One of two identical housings, side by side at 50 mm pitch, in a vacuum gripper. Widths count from its centreline, depths from its back; the front is 52 mm deep.

- Front: 20 screw-in valves, M8×0.75, in two columns 25 mm apart and ten rows 20 mm apart, centred. They reach 9.2 mm in and need vacuum round them from 4.25 mm in.
- Inside, 19 mm deep: an ejector cartridge with O-rings for a 24 mm bore, standing on a shoulder 84 mm below the upper end. Its slim head draws air from all round, through windows 11.5 to 15.5 mm below that end and holes 21 mm below it. A 22 mm silencer follows below.
- Ends, 200 mm apart: caps with rubber gaskets seal both housings, whose lengths must match within 0.05 mm. M4 screws at ±19.5, 5.5 and 28.5 mm deep; 3 mm dowels on the centreline, 3 and 48.5 mm deep, entering 6.4 mm.
- Back: M5 T-nuts, 8 mm wide, at ±7.5 mm.
- Loads: 85 kPa vacuum, 250 N push on the front.
- 800 a year.

Nearly everything here runs the full length, so I extrude the section in 6063-T6, saw it, face the two housings of a gripper as a pair and mill the rest. At 800 lengths a year a die is reasonable.

The front wall is 4 mm: three full turns of engaged thread for the valves, yet thin enough to leave their openings free. Behind it a chamber of 45 × 13.5 mm leaves 8 mm beyond the valve tips. Push and vacuum together stress the wall to 0.11 × 45² / (2 × 4²) = 7 MPa.

A 29 mm tube with a 22 mm bore houses silencer and cartridge. Boring it to 24 mm for 84 mm makes the shoulder and leaves 2.5 mm of wall, less at the rear slots. A 10 × 14 mm notch at the top links chamber and cartridge. The bore is relieved to 24.8 mm there, so O-rings pass the notch's edges untouched.

Screw channels come from the die at tapping size. The width is 49.6 mm, so neighbours don't touch. The sides repeat the rear T-slot.

CAD program (CadQuery, mm):

```python
"""Body. The face wall is part of the profile; it is tapped for the valves.

The back is y = 0, the front looks toward -y, and z counts up from the lower end."""

from math import radians, tan
import cadquery as cq

BODY_PITCH, BODY_D, BODY_L, BODY_R = 50, 52, 200, 1
SEAM = 0.4  # takes up the extrusion's 0.3 in width: the caps' dowels place the profiles, not their sides
BODY_W = BODY_PITCH - SEAM
AXIS_Y = -19  # side slots and ejector bore
SLOT_MOUTH = 5.4
SLOT_LIP, SLOT_W, SLOT_D, SLOT_CORNER = 1.8, 8.6, 5.8, 1.6  # T-slot for M5 nuts, its inside
REAR_SLOT_X = 7.5
FLUTE_OFFSETS, FLUTE_W = (7, 9, 11, 13), 1  # fine grooves on either hand of a side slot
FLUTE_D = 0.6
WALL, SLOT_WALL, FACE_WALL, DIE_R = 2, 1.5, 4, 0.8
TUBE_D, TUBE_BORE, TUBE_WEB = 29, 22, 16  # the tube that houses ejector and silencer
CHAMBER_Y, CHAMBER_W, CHAMBER_R = -34.5, 45, 1.5  # vacuum chamber behind the face
CHAMBER_D = BODY_D - FACE_WALL + CHAMBER_Y
CAP_DOWEL_YS, CAP_DOWEL_BOSS = (-3, -48.5), 6.6  # two at each end; the upper ones in one set-up with the ejector's seat
CAP_DOWEL_D = 3
BODY_DOWEL_REAM = 7.5
DOWEL_PILOT = 2.8
CHANNEL_X, CHANNEL_YS, CHANNEL_BOSS, CHANNEL_SLIT = 19.5, (-5.5, -28.5), 3.5, 1.6  # screw channels
CHANNEL_TAP = 12
CHANNELS = [(side * CHANNEL_X, y) for y in CHANNEL_YS for side in (-1, 1)]
BORE_D, BORE_L = 24, 84  # the ejector's seat, bored H7 right down to its shoulder, 0.05 in depth
SEAL_LEAD, SEAL_LEAD_ANGLE = 0.4, 60  # lead-in for O-rings
RELIEF_D, RELIEF_L = BORE_D + 2 * SEAL_LEAD, 15.5  # lets the O-rings pass the suction opening untouched
NOTCH_W, NOTCH_L = 10, 14  # suction opening from chamber to ejector
REAM_SHORT = 0.6  # a reamer ends this far above the floor
FINE_LEAD = 0.2  # lead-in where a land is narrow
CARBIDE_ANGLE = 140
CELL_PITCH_X, CELL_PITCH_Z, CELL_COLUMNS, CELL_ROWS = 25, 20, 2, 10


def cone_length(wide, narrow, angle):
    return (wide - narrow) / 2 / tan(radians(angle / 2))


M4 = (4, 0.7, 3.3)
M8X075 = (8, 0.75, 7.25)
DOWEL_PLAY = 0.05


def reamed_hole(d, depth):
    """A blind hole for a cap's dowel, with the drill's hole below it."""
    drilled = depth + REAM_SHORT
    return (
        cq.Workplane("XZ")
        .polyline([
            (0, 0),
            (d / 2 + FINE_LEAD, 0),
            (d / 2, -FINE_LEAD),
            (d / 2, -depth),
            (DOWEL_PILOT / 2, -depth),
            (DOWEL_PILOT / 2, -drilled),
            (0, -drilled - cone_length(DOWEL_PILOT, 0, CARBIDE_ANGLE)),
        ])
        .close()
        .revolve(360, (0, 0, 0), (0, 1, 0))
    )


def profile():
    """The extrusion: four T-slots, the ejector tube, two side hollows with screw channels, and the chamber."""
    side, housing_w, housing_d = BODY_W / 2, SLOT_W + 2 * SLOT_WALL, SLOT_D + SLOT_WALL
    inner_wall, boss_x = CHAMBER_Y + WALL, CHANNEL_X - CHANNEL_BOSS
    slit_l = CHANNEL_BOSS + DIE_R

    hollow_sketch = (
        cq.Sketch()
        .polygon([
            (TUBE_WEB / 2, AXIS_Y), (TUBE_WEB / 2, inner_wall), (boss_x, inner_wall),
            (boss_x, AXIS_Y - housing_w / 2), (side - housing_d, AXIS_Y - housing_w / 2 + SLOT_WALL),
            (side - housing_d, AXIS_Y + housing_w / 2), (side - WALL, AXIS_Y + housing_w / 2),
            (side - WALL, CHANNEL_YS[0] - CHANNEL_BOSS), (boss_x, CHANNEL_YS[0] - CHANNEL_BOSS), (boss_x, -WALL),
            (REAR_SLOT_X + housing_w / 2, -WALL), (REAR_SLOT_X + housing_w / 2, -housing_d),
            (TUBE_WEB / 2, AXIS_Y),
        ])
        .push([(0, AXIS_Y)]).circle(TUBE_D / 2, mode="s").reset()
        .clean()
        .vertices().fillet(DIE_R).reset()
        .push([(CHANNEL_X, y) for y in CHANNEL_YS]).circle(M4[2] / 2).reset()
        .push([(CHANNEL_X - slit_l / 2, y) for y in CHANNEL_YS]).rect(slit_l, CHANNEL_SLIT).reset()
        .clean()
    )
    chamber_sketch = (
        cq.Sketch()
        .push([(0, CHAMBER_Y - CHAMBER_D / 2)]).rect(CHAMBER_W, CHAMBER_D).reset()
        .push([(0, CAP_DOWEL_YS[1])]).circle(CAP_DOWEL_BOSS / 2, mode="s").reset()
        .clean()
        .vertices().fillet(CHAMBER_R).reset()
    )
    slot_sketch = (
        cq.Sketch()
        .push([(0, -(SLOT_LIP + SLOT_D) / 2)]).rect(SLOT_W, SLOT_D - SLOT_LIP).reset()
        .vertices("<Y").chamfer(SLOT_CORNER).reset()
        .vertices().fillet(DIE_R / 2).reset()
        .rect(SLOT_MOUTH, SLOT_D)
        .clean()
    )

    hollow = cq.Workplane("XY").placeSketch(hollow_sketch).extrude(BODY_L)
    chamber = cq.Workplane("XY").placeSketch(chamber_sketch).extrude(BODY_L)
    slot = cq.Workplane("XY").placeSketch(slot_sketch).extrude(BODY_L)
    flutes = (
        cq.Workplane("XY")
        .pushPoints([(x, AXIS_Y + way * offset) for x in (-side, side) for way in (-1, 1) for offset in FLUTE_OFFSETS])
        .slot2D(2 * FLUTE_D, FLUTE_W)
        .extrude(BODY_L)
    )
    tube_bore = cq.Workplane("XY", origin=(0, AXIS_Y, 0)).circle(TUBE_BORE / 2).extrude(BODY_L)

    return (
        cq.Workplane("XY", origin=(0, -BODY_D, 0))
        .box(BODY_W, BODY_D, BODY_L, centered=(True, False, False))
        .edges("|Z").fillet(BODY_R)
        .cut(slot.translate((-REAR_SLOT_X, 0, 0)))
        .cut(slot.translate((REAR_SLOT_X, 0, 0)))
        .cut(slot.rotate((0, 0, 0), (0, 0, 1), -90).translate((side, AXIS_Y, 0)))
        .cut(slot.rotate((0, 0, 0), (0, 0, 1), 90).translate((-side, AXIS_Y, 0)))
        .cut(flutes)
        .cut(tube_bore)
        .cut(hollow)
        .cut(hollow.mirror("YZ"))
        .cut(chamber)
    )


body = profile()

# valve cells in the face
body = (
    body.copyWorkplane(cq.Workplane("XZ", origin=(0, -BODY_D, BODY_L / 2)))
    .rarray(CELL_PITCH_X, CELL_PITCH_Z, CELL_COLUMNS, CELL_ROWS)
    .cskHole(M8X075[0], M8X075[0] + 2 * FINE_LEAD, 90, depth=FACE_WALL)
)

# ejector's seat and suction opening
body = (
    body.copyWorkplane(cq.Workplane("XY", origin=(0, AXIS_Y, BODY_L)))
    .pushPoints([(0, 0)])
    .cskHole(RELIEF_D, RELIEF_D + 2 * FINE_LEAD, 90, depth=RELIEF_L)
)
body = (
    body.copyWorkplane(cq.Workplane("XY", origin=(0, AXIS_Y, BODY_L - RELIEF_L)))
    .pushPoints([(0, 0)])
    .cskHole(BORE_D, BORE_D + 2 * SEAL_LEAD, SEAL_LEAD_ANGLE, depth=BORE_L - RELIEF_L)
)
notch = (
    cq.Workplane("XY", origin=(0, CHAMBER_Y, BODY_L - NOTCH_L))
    .box(NOTCH_W, AXIS_Y - CHAMBER_Y, NOTCH_L, centered=(True, False, False))
)
body = body.cut(notch)

# screw and dowel holes, the same at both ends
end_holes = (
    cq.Workplane("XY", origin=(0, 0, BODY_L))
    .pushPoints(CHANNELS)
    .circle(M4[0] / 2)
    .extrude(-CHANNEL_TAP)
)
dowel_hole = reamed_hole(CAP_DOWEL_D + DOWEL_PLAY, BODY_DOWEL_REAM)
for y in CAP_DOWEL_YS:
    end_holes = end_holes.union(dowel_hole.translate((0, y, BODY_L)))
body = body.cut(end_holes).cut(end_holes.mirror("XY", (0, 0, BODY_L / 2)))

result = body
```
